Locking pliers hold themselves shut by a strut that passes its dead centre. This is the strut. The origin is its pivot in the moving handle; x runs to the thrust point at (82.5, 0).

- Pivot: 6 mm rivet, between cheeks 6.7 mm apart.
- Thrust point: the tail pushes on the flat tip of a screw, 5.2 mm beyond the thrust point, while the link stands at 16° to 40° to the screw's axis. It slides in a guide 10.5 mm high and 11 mm wide inside, entered through a slot 6.6 mm wide that must not let it out.
- Thrust: 8.4 kN.
- Locked, it rests on a lever's face that touches at (31.8, -14.5) and slopes down 31.5° toward +x.
- Open, 72° from there, it must stop on the handle's back at about (-9.8, 5.3).
- The shop can't coin raised features.
- Yearly need: 200,000.

The cheeks and the slot both suit a flat plate, so the link is blanked from 6 mm C45 and hardened to 42 HRC. At 6 mm it has 0.7 mm of side play in the handle's channel and passes the 6.6 mm slot.

The tail is rounded to about 5.2 mm, so it fits the guide and keeps its distance from the screw as it tilts. Lugs can't be coined on it, so a 3 mm hole takes a cross pin that is wider than the slot.

A lobe with a 5.5 mm corner reaches down to the lever's face and sets the locked position. It also moves the section off the line of thrust: at x = 35 the plate is about 17 mm deep, with its middle 6.7 mm below that line. At 8.4 kN, compression and bending come to about 270 MPa, which the hardened steel carries easily.

A small toe beyond the pivot ends the opening on the handle's back. Both stops are part of the blanked outline and cost nothing extra.

CAD program (FreeCAD, mm):

```python
"""Toggle link."""

import math

import FreeCAD as App
import Part
from FreeCAD import Vector

CD = 82.5
LINK_T = 6
RIVET_HOLE = 6.15
PIN_D = 3
TAIL_R = 5.2
TOE = [(-1, 6.8, 6), (-11, 9.5, 2.5)]  # lands on the handle's back and ends the opening
LINK = [*TOE, (-6, -7.5, 6.9), (23, -8.3, 14), (35, -16.8, 5.5), (46, -7.3, 14), (CD + TAIL_R, -4.9, 5.15),
        (CD + TAIL_R, 4.8, 5.15), (44, 8.3, 12), (35, 0.6, 7), (22.5, 6.4, 20)]


def outline(corners):
    """A face inside straight sides, each corner rounded by its radius."""
    points = [Vector(x, y, 0) for x, y, _ in corners]
    arcs = []
    for i, (_, _, radius) in enumerate(corners):
        corner = points[i]
        back = (points[i - 1] - corner).normalize()
        ahead = (points[(i + 1) % len(points)] - corner).normalize()
        inward = (back + ahead).normalize()
        half = back.getAngle(ahead) / 2
        setback = radius / math.tan(half)
        start = corner + back * setback
        middle = corner + inward * (radius / math.sin(half) - radius)
        end = corner + ahead * setback
        arcs.append((start, middle, end))

    edges = []
    for i, (start, middle, end) in enumerate(arcs):
        next_start = arcs[(i + 1) % len(arcs)][0]
        edges.append(Part.Arc(start, middle, end).toShape())
        edges.append(Part.LineSegment(end, next_start).toShape())
    return Part.Face(Part.Wire(edges))


link = outline(LINK).translated(Vector(0, 0, -LINK_T / 2)).extrude(Vector(0, 0, LINK_T))
for x, diameter in [(0, RIVET_HOLE), (CD, PIN_D)]:
    link = link.cut(Part.makeCylinder(diameter / 2, LINK_T + 2, Vector(x, 0, -LINK_T / 2 - 1)))

result = link
Part.show(result)
```
